Between the left cylinder head and the injection pump of a V6 engine, hands and loose wires could reach the camshaft belts from the vee. This part is to close that gap. Seen from the gearbox, with the crank axis as datum, it is held on the head's front end by two M6 screws, at 212 mm left and 285 mm up and at 216 mm left and 312 mm up. The pulleys start 34 mm in front of that end. The pump's round body, of 42 mm radius, is centred 2 mm right and 232 mm up. A wiring run crosses near the top edge, on the vee side. Air reaches 120 °C with oil mist; the only load is a hand's push. Plan for 60,000 a year.

A hand's push and 120 °C suit a moulding in PA6-GF30, and the volume pays for its tool. The guard is a shallow tray, 2.5 mm thick, open toward the belts. Its rim is 10 mm deep and stiffens the edge, which matters because no screw sits on the pump's side. The rim still stays 21.5 mm clear of the pulleys.

The tray reaches from 228 to 41 mm left of the crank axis, and down to 190 mm above it. A tray that ended 98 mm left and 248 mm up would leave about 60 mm open between its lower corner and the pump's body, and the vee open below, so a hand would reach the belts. This one goes on to 5 mm from the pump's round body. The pump slides 3.5 mm either way to tension its belt, so at least 1.5 mm stays free. Below the round body the edge steps 4 mm further in, to 9 mm from the pump's base; the pump can still be lowered past it. The lower edge is 10 mm above the vee's floor, which is 180 mm up, and so 2 mm above the pump's foot.

On the head's two screws alone, the lower corner would hang about 170 mm to their side and 100 mm below them, where a hand's push could bend it into the belts. So a third M6 screw holds the tray, 105 mm left and 200 mm up, in the end of the block's left bank. The block's designer is asked for its hole: an M6 thread, 14 mm deep, in the rib there, which is 19 mm wide. The top corner by the pump still hangs about 140 mm off the line of the screws, but only the pump's belt runs in front of it, 50 mm beyond the rim.

Near the top, where the wiring crosses, part of the tray is raised by 9 mm, and two low ribs stand beside it. There is also a second raised field lower down, and a small tab on the top edge. The tray has no window: one of 34 by 20 mm would let a finger through to the belts.

Walls and ribs lean by 1 to 5°, and all hollows open the same way, so the tool needs no slides. The screw holes taper to 6.6 mm, which leaves the M6 screws some play for shrinkage.

CAD program (CadQuery, mm):

```python
"""Belt guard."""

from math import sqrt

import cadquery as cq


def box(x0, x1, y0, y1):
    return [(x0, y0), (x1, y0), (x1, y1), (x0, y1)]


def prism(z, points, height, r, taper, inset=0):
    outline = cq.Wire.makePolygon([cq.Vector(x, y, z) for x, y in points], close=True)
    outline = outline.fillet2D(r, outline.Vertices())
    sketch = cq.Workplane("XY", origin=(0, 0, z)).newObject([outline]).toPending()
    if inset:
        sketch = sketch.offset2D(-inset)
    return sketch.extrude(height, taper=taper)


DECK = 250
GASKET_T = 1.2
B_SCREWS = [(52, 100), (68, 122)]

GUARD_T, GUARD_RIM = 2.5, 10  # rim
# from the head to the injection pump, which is lowered past the right edge
GUARD = [(-228, 272), (-146, 262), (-120, 190), (-41, 190), (-41, 208), (-45, 214), (-45, 341), (-87, 341), (-87, 350), (-200, 350), (-228, 328)]
GUARD_TAB = box(-104, -91, 348.5, 356)
# the screws of the left head, which leans 45 degrees
GUARD_SCREWS = [((x - z - DECK - GASKET_T) / sqrt(2), (x + z + DECK + GASKET_T) / sqrt(2)) for x, z in B_SCREWS]
BANK_SCREW = (-105, 200)  # in the end of the block's left bank


def guard_form(inset):
    """A tray that is open toward the belts, with a raised field near its top, where the wiring crosses, and a bulge lower down."""
    form = prism(-GUARD_RIM, GUARD, GUARD_RIM + GUARD_T - inset, 3.5, 1.5, inset)
    for outline, height in ((box(-152, -105, 328, 348), 9), ([(-132, 266), (-101, 256), (-98, 288), (-132, 292)], 7)):
        bulge = prism(-1, outline, height + GUARD_T + 1 - inset, 9, 5, inset)
        form = form.union(bulge.faces(">Z").edges().fillet(6 - inset))
    return form


def guard_holes():
    return (
        cq.Workplane("XY", origin=(0, 0, -1))
        .pushPoints([*GUARD_SCREWS, BANK_SCREW])
        .circle(7 / 2)
        .extrude(GUARD_T + 1, taper=3)
    )


result = (
    guard_form(0)
    .union(prism(-GUARD_RIM, GUARD_TAB, GUARD_T, 1, 1.5))
    .union(prism(GUARD_T, box(-140, -100, 321, 323), 5, 0.8, 1))
    .union(prism(GUARD_T, [(-99, 290), (-97, 290), (-94, 346), (-96, 346)], 5, 0.8, 1))
    .cut(guard_form(GUARD_T))
    .cut(guard_holes())
)
```
